Every truck has an emergency stop at each end, so 400 of these are needed a year: the yellow background that also seats the button.

It goes on a painted steel rail, 2 thick, whose outer face is curved to a radius of 594. The rail has a hole of 33.8, its middle 204 from the truck's centre line and 100 above the ground. The visible panel runs from 77 to 122 above the ground. Its outer edge slopes from 256 at the foot to 227 at the top, with a rounded corner.

The button has a 22 mm thread and a collar of 27. Its head is 34 across; the head's underside is 12.5 above the collar's seat and its top 21. It travels 5.5, and fingers must still grip the latched head. It may stand out 20 from the rail at most. People hit it hard. Dry, indoors.

Seated on the rail itself, the button would stand out 21, one more than allowed. So the piece is a plate with a shallow cup that sinks the collar by 3. The head then ends at 18.

The plate is 2 thick, which leaves 12.5 - 3 - 2 = 7.5 under the head. After a stroke of 5.5 there are still 2 mm all round to grip.

It is moulded in yellow ABS V0, so the colour cannot chip off. The plate's back follows the rail's curve with 0.12 for adhesive. It lies on the front of the rail, so a blow goes into steel and not into the bond.

The cup passes the rail's hole with play. Its floor is 3 thick, with a 22.4 hole for the thread. The plate is about 109 x 41, and its outer end slopes with the panel's edge. The mould parts along the plate's back.

CAD program (build123d, mm):

```python
"""Stop pocket. The yellow plate of an emergency stop. It is bonded on the front of the rail, which takes the blow; a shallow cup sinks the button's collar.
The head stands over 7.5 off the plate, for a stroke of 5.5: latched, its whole rim is still clear, to be gripped and turned.
The origin lies on the rail's face, 190 from the truck's centre line and 100 above the ground: x points away from that line, y up and z outward. The button's axis is at x = 15."""

from math import asin, cos, sin
from build123d import *

NOSE = 535
END_R = 600
PANEL_Z = 100
POCKET_X, POCKET_D, POCKET_DEPTH, POCKET_FLOOR, POCKET_WALL = 190, 33, 3, 3, 2
POCKET_OUTLINE = [(-48, -21), (66, -21), (37, 20, 18), (-48, 20)]
STOP_SHIFT, STOP_D = 15, 22
RAIL_INSET = 6
GLUE = 0.12
UP = (Align.CENTER, Align.CENTER, Align.MIN)
CUT, KEEP = Mode.SUBTRACT, Mode.INTERSECT
FAR = 1200


def boss(d, z0, z1, at=((0, 0),), mode=Mode.ADD, on=Plane.XY):
    with Locations(*[on.location * Pos(x, y, z0) for x, y in at]):
        Cylinder(d / 2, z1 - z0, align=UP, mode=mode)


def drill(d, z0, z1, at=((0, 0),), on=Plane.XY):
    boss(d, z0, z1, at, CUT, on)


def rounded(points, radius, grow=0):
    """A corner with a third number takes that as its radius."""
    with BuildSketch() as sketch:
        Polygon(*[p[:2] for p in points], align=None)
        for x, y, r in [p for p in points if len(p) == 3]:
            fillet(sketch.vertices().sort_by_distance((x, y, 0))[0], r)
        fillet([sketch.vertices().sort_by_distance((*p, 0))[0] for p in points if len(p) == 2], radius)
        if grow:
            offset(amount=grow)
    return sketch.sketch


def on_panel(x):
    """The face of the front rail at x, on the line of the buttons: z points outward, y up."""
    r = END_R - RAIL_INSET
    a = asin(x / r)
    return Plane((x, END_R - NOSE - r * cos(a), PANEL_Z), x_dir=(cos(a), sin(a), 0), z_dir=(sin(a), -cos(a), 0))


POCKET_BACK = RAIL_INSET - GLUE


def nose_drum(inset):
    """The cylinder of the bowed end, in the frame of the stop's pocket."""
    centre = on_panel(POCKET_X).to_local_coords(Vector(0, END_R - NOSE, PANEL_Z))
    return Pos(centre) * Rot(X=90) * Cylinder(END_R - inset, FAR / 10, mode=Mode.PRIVATE)


floor = -POCKET_DEPTH - POCKET_FLOOR
with BuildPart() as plate:
    extrude(Pos(Z=-8) * rounded(POCKET_OUTLINE, 5), amount=12, dir=(0, 0, 1), taper=1)
    add(nose_drum(POCKET_BACK - POCKET_WALL), mode=KEEP)
    add(nose_drum(POCKET_BACK), mode=CUT)
with BuildPart() as pocket:
    with Locations((STOP_SHIFT, 0, floor)):
        Cone(POCKET_D / 2 - 0.2, POCKET_D / 2 + 0.05, 14, align=UP)
    add(nose_drum(POCKET_BACK - 1), mode=KEEP)
    add(plate.part)
    with Locations((STOP_SHIFT, 0, -POCKET_DEPTH)):
        Cone(POCKET_D / 2 - POCKET_WALL - 0.2, POCKET_D / 2 - POCKET_WALL + 0.05, 14, align=UP, mode=CUT)
    drill(STOP_D + 0.4, floor, 0, [(STOP_SHIFT, 0)])

result = pocket.part
```
